Wanted: a cap that keeps a small ball bearing in its seat at the pivots of a robot arm, and covers the shaft's end. 180 a year.

1. The bearing's outer face is the datum. Its outer ring shows from 13.4 to 16 mm diameter. The inner ring, up to 10.6 mm across, turns and must not be touched.
2. The shaft turns too. A 5 mm shaft stands out up to 3 mm, or an 8 mm one up to 1 mm.
3. The cap sits in a round recess of 18.9 mm, 4 mm deep, whose floor is level with the datum. A slot 28.6 mm long and 6.6 mm wide crosses it, equally deep. At the wrist, where two of each arm's six caps sit, the outside is round along the slot, with a radius of 55 mm: there the recess is 4.5 mm deep at the axis and 3.4 mm at the screws.
4. Two M3 threads lie in the slot, 11 mm each side of the axis.
5. When the arm is carried on its side, about 3 kg push the bearing outward: 30 N.
6. Cap and screw heads may stand out of the recess by 0.5 mm at most.

A PLA disc of 18.5 mm fills the recess to its full 4 mm. Two thin ears reach into the slot for the screws.

The ears are 1.2 mm thick, so a 3 mm cap-screw head ends 0.2 mm above the surface. At the wrist it would stand out by 0.8 mm or more, which is too much, so the caps there take pan-head screws: their heads are 2.4 mm high and stand out by about 0.3 mm. The heads need 6.2 mm of room at 11 mm from the axis, so they bite into the disc's rim, which is cut away there. Each ear carries 15 N. Even if the screw held it only at its axis, 3.1 mm from the cut in the disc, 47 N mm would bend its section of 6.2 x 1.2 mm: about 31 MPa, where PLA breaks at about 50 MPa. The head's edge holds it nearer, so the true stress is lower.

The inner side is hollow. The hollow starts 12 mm wide, clear of the largest inner ring, and leaves the cap bearing on the outer ring. It narrows to 9 mm and is 3.2 mm deep, so the 5 mm shaft keeps 0.2 mm at its end. A 0.8 mm skin closes the outside.

The cap is printed solid with its inner face on the bed. The hollow's 45° cone needs no support, and the skin bridges only 9 mm.

The model, in CadQuery:

```python
"""Pivot cap."""

import cadquery as cq

RUN_FIT = 0.3
M3_HOLE = 3.4
M3_SINK = 6.2
THICK_D = 8
NOSE_FOOT_R = 6
CAP_D, CAP_T, CAP_HOLES, CAP_EAR = 18.5, 4, 11, 1.2
CAP_L = 2 * CAP_HOLES + M3_SINK
SIDES = (-1, 1)  # one ear on each side of the axis

ears = [(s * CAP_HOLES, 0) for s in SIDES]
part = (
    cq.Workplane("XY")
    .circle(CAP_D / 2)
    .extrude(CAP_T)
    .faces(">Z")
    .edges()
    .chamfer(RUN_FIT)
)
part = part.union(cq.Workplane("XY").box(CAP_L, M3_SINK, CAP_EAR, centered=(True, True, False)))
part = (
    part.copyWorkplane(cq.Workplane("XY", origin=(0, 0, CAP_T)))
    .pushPoints(ears)
    .cboreHole(M3_HOLE, M3_SINK, CAP_T - CAP_EAR)
)

# clears the inner ring and the shaft
pocket = (
    cq.Workplane("XZ")
    .polyline([
        (0, 0),
        (NOSE_FOOT_R, 0),
        (THICK_D / 2 + 0.5, 1.5),
        (THICK_D / 2 + 0.5, CAP_T - 0.8),
        (0, CAP_T - 0.8),
    ])
    .close()
    .revolve(360, (0, 0), (0, 1))
)

result = part.cut(pocket)
```
